A valve in an ultra-high-vacuum source is worked by a thin steel shaft. Where the shaft passes the source's steel hub it needs a guide.

- Datum: the front face of the hub's boss, 14 mm across. Behind it the hub is tapped M8 × 1 right through, 12.8 mm deep, on the shaft's axis. Nothing may stand out at the back.
- Shaft: 4 mm ground stainless steel. It slides 6.5 mm in all, slowly and by hand.
- Side load: under 1 N, from the weight of shaft and coupling while the source lies level.
- A coupling on the shaft comes within 12.2 mm of the datum.
- Two hub screws with 5.5 mm heads, 11.5 mm from the axis, must stay reachable.
- No grease, plastic or zinc; baked at 250 °C and warmed further by the heater.
- 40 a year.

Clean steel rubbing on steel in vacuum tends to seize, and grease is ruled out. Graphite can't weld itself to the shaft and stands the heat, so the guide is a turned and reamed graphite bush. The load of under 1 N asks little of its strength.

The bore is 4.1 mm, which gives the shaft 0.05 mm a side. It runs the full 13.5 mm of the bush, more than three shaft diameters, so the shaft is held in line as well as centred.

The M8 × 1 shank is 10 mm long and ends 2.8 mm short of the tapped hole's back end. At the thread's root 1.3 mm of graphite remains round the bore.

A head 12 mm across and 3.5 mm thick seats on the boss. It leaves 8.7 mm to the coupling, and its edge stays 2.7 mm clear of the hub screws' heads, so a key can reach them with the bush in place.

CAD program (CadQuery, mm):

```python
"""Guide bush."""

import cadquery as cq

EDGE = 0.5  # broken edges
PLAY = 0.1
BUSH_D, BUSH_H = 12, 3.5
BUSH_THREAD, BUSH_PITCH, BUSH_L = 8, 1, 10
SHAFT_D = 4


def section(*corners):
    """The half section of a round piece, from (diameter, z) corners."""
    return cq.Workplane("XZ").polyline([(d / 2, z) for d, z in corners]).close()


def relief(pitch):
    return max(2 * pitch, 1.1)


def stud(d, pitch, shoulder, tip):
    """A male thread from its relief at the shoulder to its chamfered tip."""
    way, root = 1 if tip > shoulder else -1, d - 1.3 * pitch
    start = shoulder + way * relief(pitch)
    return [(root, shoulder), (root, start), (d, start), (d, tip - way * 0.65 * pitch), (root, tip)]


bore = SHAFT_D + PLAY
bush = section(
    (bore, BUSH_H), (BUSH_D - 2 * EDGE, BUSH_H), (BUSH_D, BUSH_H - EDGE), (BUSH_D, 0),
    *stud(BUSH_THREAD, BUSH_PITCH, 0, -BUSH_L), (bore, -BUSH_L),
).revolve(360, (0, 0, 0), (0, 1, 0))

result = bush
```
